An adult opens this door in a toy robot's back with a screwdriver, and it must keep two AAA cells in when the toy falls, which loads it with about 100 N from inside. With y measured back from the body's parting plane and z up from the soles, the opening is 49.8 mm wide from z = 15.0 to 37.4 with its seat at y = 13.3; the cells lie along x at z = 20.6 and 31.3 and reach y = 15.7 at most; and the body's skin, which the door continues, stands about 25 mm back. Catches below the sill, 3.3 to 11.5 mm either side of the middle, bear at y = 17.6 and reach down to z = 13.1, while an M2 nut sits at z = 39.5 behind a seat 10.4 wide at y = 14.9. The screw, waisted to 1.4 mm, mustn't come loose from the door; 200,000 are made a year.

The cells push outward in the middle, while the door is held only at its lower edge and at the screw. A grid of 1 mm ribs behind the 1.5 mm skin therefore carries the load to both: four upright ribs, and one along each cell, ending 0.05 mm short of a full-size cell.

The lower edge has two rigid hooks, each 2 mm deep, on tabs 1.6 mm thick. Nothing has to flex, so they don't tire. The door hooks in below and swings shut, and the 0.7 mm gap above it gives room for that.

At the top a lug 10 mm wide takes the screw. Its hole is 1.6 mm: the M2 thread is driven through once, and then the 1.4 mm waist slides freely and the screw stays captive.

Moulded ABS suits the curved skin and the colour match. The cavity reaches down beside the tabs to form the hooks, so the tool needs no slide.

The part in CadQuery (millimetres):

```python
"""Battery door."""

import math
import cadquery as cq

SIDES = (-1, 1)
DRAFT = 0.6
PILOT_D = 1.6
HEAD_ROOM = 4.3
BELLY = [(8.1, 8, -1.5), (9.3, 16.5, -0.7), (11.4, 22.4, 0), (14.2, 26.4, 0), (18, 30.7, 0)]
CHEST = [BELLY[-1], (23.5, 30.45, 0.7), (29, 29.75, 1.6), (34.5, 28.55, 2.8), (40.1, 26.8, 4)]
YOKE = [CHEST[-1], (42.2, 22.5, 2), (42.85, 17, 0.7)]
TORSO_PLAN = (0.83, 3.2)  # depth over half width, and fullness
TORSO_SHIFT = 3
CELL_D = 10.3
CELL_Z = (20.6, 31.3)
BAY_Z = (15.2, 36.7)
BAY_Y = 5.2
CELL_Y = BAY_Y + CELL_D / 2
DOOR_X = 24.7
DOOR_T = 1.5
DOOR_SEAT = 13.3
DOOR_RIB_X, DOOR_RIB_T, DOOR_RIB_REACH = (4.4, 10.4), 1, 20  # a grid of ribs takes the cells' weight to the hooks and the lug
DOOR_TAB_X, DOOR_TAB_T, DOOR_HOOK_Y, DOOR_HOOK = (3.6, 11.2), 1.6, (15.5, 17.5), 2
DOOR_SCREW_Z = 39.5
DOOR_EAR_Y = 14.9
DOOR_EAR_T = 1.8
DOOR_EAR_W = 10
DOOR_EAR_Z = (34.5, 41.7)


def tan(degrees):
    return math.tan(math.radians(degrees))


def block(x, y, z, draft=DRAFT, r=0):
    """A box over three spans that widens by its draft from the first end of the y span to the second; r rounds it."""
    sections = []
    for place, more in zip(y, (0, abs(y[1] - y[0]) * tan(draft))):
        section = cq.Sketch().rect(abs(x[1] - x[0]) + 2 * more, abs(z[1] - z[0]) + 2 * more)
        if r:
            section = section.vertices().fillet(r + more)
        sections.append(section.moved(cq.Location(cq.Vector(0, 0, y[0] - place))))
    return cq.Workplane("XZ", origin=(sum(x) / 2, y[0], sum(z) / 2)).placeSketch(*sections).loft(ruled=True)


def channel(d, at, y0, y1, draft=DRAFT):
    """A U-shaped channel along y, round about (x, z) and open toward the top."""
    wide = d + 2 * abs(y1 - y0) * tan(draft)
    return (
        cq.Workplane("XZ", origin=(at[0], y0, at[1] + 4))
        .slot2D(8 + d, d, 90)
        .workplane(offset=y0 - y1)
        .slot2D(8 + wide, wide, 90)
        .loft(ruled=True)
    )


def span(s, values):
    """The values times s: on one side, or, with SIDES, so far to both."""
    return tuple(s * v for v in values)


def torso_section(z, wide, deep, dip):
    """Half a rounded plan. It starts past the parting, which gives the draft."""
    n = TORSO_PLAN[1]
    b = deep + TORSO_SHIFT
    a = wide / (1 - (TORSO_SHIFT / b) ** n) ** (1 / n)
    points = []
    for k in range(17):
        c, s = math.cos(k * math.pi / 16), math.sin(k * math.pi / 16)
        r = (abs(c) ** n + abs(s) ** n) ** (-1 / n)
        depth = b * r * s - TORSO_SHIFT
        points.append(cq.Vector(a * r * c, depth, z - depth * tan(dip)))
    return cq.Wire.assembleEdges([
        cq.Edge.makeSpline(points, parameters=list(range(17))),
        cq.Edge.makeLine(points[-1], points[0]),
    ])


def torso_body(inset=0):
    """The rear half torso as a solid, so far inside its skin."""
    rows = BELLY + CHEST[1:] + YOKE[1:]
    corners = [(0, rows[0][0]), *((a, z) for z, a, dip in rows), (0, rows[-1][0])]
    inward = [cq.Vector(p[1] - q[1], q[0] - p[0], 0).normalized() for p, q in zip(corners, corners[1:])]
    sections = []
    for (z, a, dip), m, n in zip(rows, inward, inward[1:]):
        move = (m + n) * (inset / (1 + m.dot(n)))
        sections.append(torso_section(z + move.y, a + move.x, a * TORSO_PLAN[0] + move.x, dip))
    crease, edge = len(BELLY) - 1, len(BELLY) + len(CHEST) - 2
    return (
        cq.Workplane(obj=cq.Solid.makeLoft(sections[:crease + 1]))
        .union(cq.Workplane(obj=cq.Solid.makeLoft(sections[crease:edge + 1])))
        .union(cq.Workplane(obj=cq.Solid.makeLoft(sections[edge:], True)))
        .intersect(cq.Workplane("XY").box(140, 70, 140, centered=False).translate((-70, 0, -20)))
    )


z, (y0, y1), cells, rib = BAY_Z[0], DOOR_HOOK_Y, CELL_Y + CELL_D / 2 + 0.25, DOOR_RIB_T / 2

# hold the cells down
lower, upper = [block(span(DOOR_RIB_REACH, SIDES), (cells, 30), (at - rib, at + rib)) for at in CELL_Z]
inside = lower.union(upper)
for s in SIDES:
    for x, top in zip(DOOR_RIB_X, (DOOR_EAR_Z[0] + 1, CELL_Z[1] + 0.2)):
        inside = inside.union(block((s * x - rib, s * x + rib), (cells + 0.4, 30), (z + 0.5, top)))
    inside = inside.union(block(span(s, DOOR_TAB_X), (y0, 30), (z - 1, z + DOOR_TAB_T)))
inside = inside.intersect(torso_body(0.7))

lug = block(span(DOOR_EAR_W / 2, SIDES), (DOOR_EAR_Y, 30), DOOR_EAR_Z, r=1).intersect(torso_body(0.05))

door = (
    torso_body()
    .cut(torso_body(DOOR_T))
    .union(inside)
    .intersect(block(span(DOOR_X, SIDES), (DOOR_SEAT, 30), BAY_Z, draft=-DRAFT, r=1))
)
for s in SIDES:  # a rigid hook on each tab
    hook = (
        cq.Workplane("YZ", origin=(s * sum(DOOR_TAB_X) / 2, 0, 0))
        .polyline([
            (y0 + 0.05, z + 0.3),
            (y0 + 0.5, z - DOOR_HOOK),
            (y1 - 0.3, z - DOOR_HOOK + 0.02),
            (y1, z - DOOR_HOOK + 0.3),
            (y1, z + 0.3),
        ])
        .close()
        .extrude((DOOR_TAB_X[1] - DOOR_TAB_X[0]) / 2 - 0.2, both=True)
    )
    door = door.union(hook)
door = (
    door.union(lug)
    .cut(channel(HEAD_ROOM + 1.7, (0, DOOR_SCREW_Z), DOOR_EAR_Y + DOOR_EAR_T, 40))
    .cut(cq.Workplane("XZ", origin=(0, 0, DOOR_SCREW_Z)).circle(PILOT_D / 2).extrude(-30))
)

result = door
```
